This bed carries one belt-driven table axis between two end walls 486 mm apart. From its middle at the rail seat, x runs to the rear, y across and z up.

Two rails, 15 wide and 470 long, lie at y ±31 with M4 screws every 60 mm. One needs an edge to align it. A stepper hangs below at x = 210: pilot 38.1, M4 on a 47.14 mm square. M4 screws hold its shaft support at (235, ±6.5) and the idler at (-228.5, ±7.5). A sensor lead passes at (-237, 17).

The walls take M6 at y ±56, z -1 and 13, and 4 mm dowels at y ±44, z -4. Deck panels rest at z = 20, with M4 at y ±56, x -205, 0 and 205. The decks are earthed through these screws, the bed and the end walls. Guide blocks reach y ±48. The worst load is 153 N at mid-span. Build 600 a year.

The load sits in the middle of a 486 mm span, so depth matters. An 8 mm floor alone, 124 wide, would sag 1.0 mm under 153 N. With a 12 mm wall standing 20 mm high along each side it sags 0.06 mm, without counting the steel rails.

That channel is the same all along, and 600 a year pay for a die, so I extrude it in 6063. The walls also do the other work: their tops carry the deck panels and their ends hold the M6 threads. They stand 100 mm apart, 2 mm clear of the guide blocks on each side.

A ridge 3 x 3 mm runs beside one rail, which is pushed against it; the other rail follows the carriage. Rail seats and the 38.2 mm motor bore are milled in one set-up, so the belt runs true to the rails. Then the bed is anodised, with its end faces and the deck screws' threads masked: bare metal there carries the decks' earth.

CAD program (FreeCAD, mm):

```python
"""Y bed."""

import FreeCAD as App
import Part
from FreeCAD import Vector

PITCH = {2.5: 0.45, 3: 0.5, 4: 0.7, 5: 0.8, 6: 1, 8: 1.25}
CORE = {3: 2.5, 4: 3.3, 5: 4.2, 6: 5, 8: 6.8}
DOWEL_PRESS = 3.98
DOWEL_IN = 10
LEAD_IN = 0.4
SEAM_Y, REAR_Y = -278, 238
BASE_L = REAR_Y - SEAM_Y
DECK_Z, DECK_T = 140, 6
FRAME_TOP = DECK_Z - DECK_T
BULK_T = 15
RAIL_WIDTH, RAIL_PITCH = 15, 60  # HGR15 rail, HGH15CA block
BED_T, SHOULDER = 8, 3
CARRIAGE_Z = 28
Y_START, Y_END = BULK_T - BASE_L / 2, BASE_L / 2 - BULK_T
Y_MOTOR, Y_RAIL_HOLES, Y_GAUGE = 210, 8, 31
MOTOR_HOLES = 47.14
PILOT_BORE = 38.2
SUPPORT_SCREWS = [(25, y) for y in (-6.5, 6.5)]
IDLER_GAP = 35
SLIDER_SCREWS = [(-20.5, y) for y in (-7.5, 7.5)]
SENSOR_WAY = (6, 17)
SENSOR_WAY_D = 5.5
Y_HALF, Y_ROOM = 62, 50
Y_SEAT_Z = DECK_Z + 2 - CARRIAGE_Z
Y_WALL_Y, Y_END_BOLTS, Y_DOWEL_Y, DECK_SCREWS = (Y_HALF + Y_ROOM) / 2, (-1, 13), 44, (-205, 0, 205)
UP = Vector(0, 0, 1)
LEFT = Vector(-1, 0, 0)
RIGHT = Vector(1, 0, 0)


def grid(xs, ys, zs):
    return [Vector(x, y, z) for x in xs for y in ys for z in zs]


def level(points, z, shift=(0, 0)):
    return [Vector(x + shift[0], y + shift[1], z) for x, y in points]


def pair(size):
    return (-size, size)


def row(count, pitch):
    return [(k - (count - 1) / 2) * pitch for k in range(count)]


def drill(part, way, points, d, depth):
    """Holes whose mouths lie at the points and look along way."""
    return part.cut([Part.makeCylinder(d / 2, depth, p, way * -1) for p in points])


def tap(part, way, points, m, depth):
    """Blind threads; the core drill runs three pitches further."""
    part = drill(part, way, points, m, depth)
    return drill(part, way, points, CORE[m], depth + 3 * PITCH[m])


def seat(part, way, points, d, depth):
    """Reamed or bored holes with a lead-in."""
    part = drill(part, way, points, d, depth)
    return part.cut([Part.makeCone(d / 2 + LEAD_IN, d / 2, LEAD_IN, p, way * -1) for p in points])


def panel(ys, zs, radius=0):
    """A bar as long as the bed, given by the limits of its section."""
    bar = Part.makeBox(Y_END - Y_START, ys[1] - ys[0], zs[1] - zs[0], Vector(Y_START, ys[0], zs[0]))
    if radius:
        along = [e for e in bar.Edges if abs(e.Vertexes[0].X - e.Vertexes[1].X) > 1]
        bar = bar.makeFillet(radius, along)
    return bar


def shoulder():
    """The ridge that the master rail is pushed against."""
    edge = Y_GAUGE + RAIL_WIDTH / 2
    return panel((edge, edge + SHOULDER), (0, SHOULDER))


def drive_features(part):
    """The bed's holes for the motor's pilot, the shaft support, the idler's slider and the home switch's lead."""
    part = drill(part, UP, [Vector(Y_MOTOR, 0, 0)], PILOT_BORE, BED_T)
    slider_holes = level(SLIDER_SCREWS, 0, (Y_START + IDLER_GAP, 0))
    support_holes = level(SUPPORT_SCREWS, 0, (Y_MOTOR, 0))
    part = drill(part, UP, slider_holes + support_holes, 4, BED_T)
    return drill(part, UP, level([SENSOR_WAY], 0, (Y_START, 0)), SENSOR_WAY_D, BED_T)


bed = panel(pair(Y_HALF), (-BED_T, FRAME_TOP - Y_SEAT_Z), 1)
bed = bed.cut(panel(pair(Y_ROOM), (0, FRAME_TOP - Y_SEAT_Z + 5), 2))
bed = bed.fuse(shoulder()).removeSplitter()

bed = drive_features(bed)
rail_holes = grid(row(Y_RAIL_HOLES, RAIL_PITCH), pair(Y_GAUGE), (0,))
motor_holes = [p + Vector(Y_MOTOR, 0, 0) for p in grid(pair(MOTOR_HOLES / 2), pair(MOTOR_HOLES / 2), (0,))]
bed = drill(bed, UP, rail_holes + motor_holes, 4, BED_T)
bed = tap(bed, UP, grid(DECK_SCREWS, pair(Y_WALL_Y), (FRAME_TOP - Y_SEAT_Z,)), 4, 8)
for way in (LEFT, RIGHT):
    bed = tap(bed, way, grid((way.x * Y_END,), pair(Y_WALL_Y), Y_END_BOLTS), 6, 14)
    bed = seat(bed, way, grid((way.x * Y_END,), pair(Y_DOWEL_Y), (-BED_T / 2,)), DOWEL_PRESS, DOWEL_IN)

result = bed
Part.show(result)
```
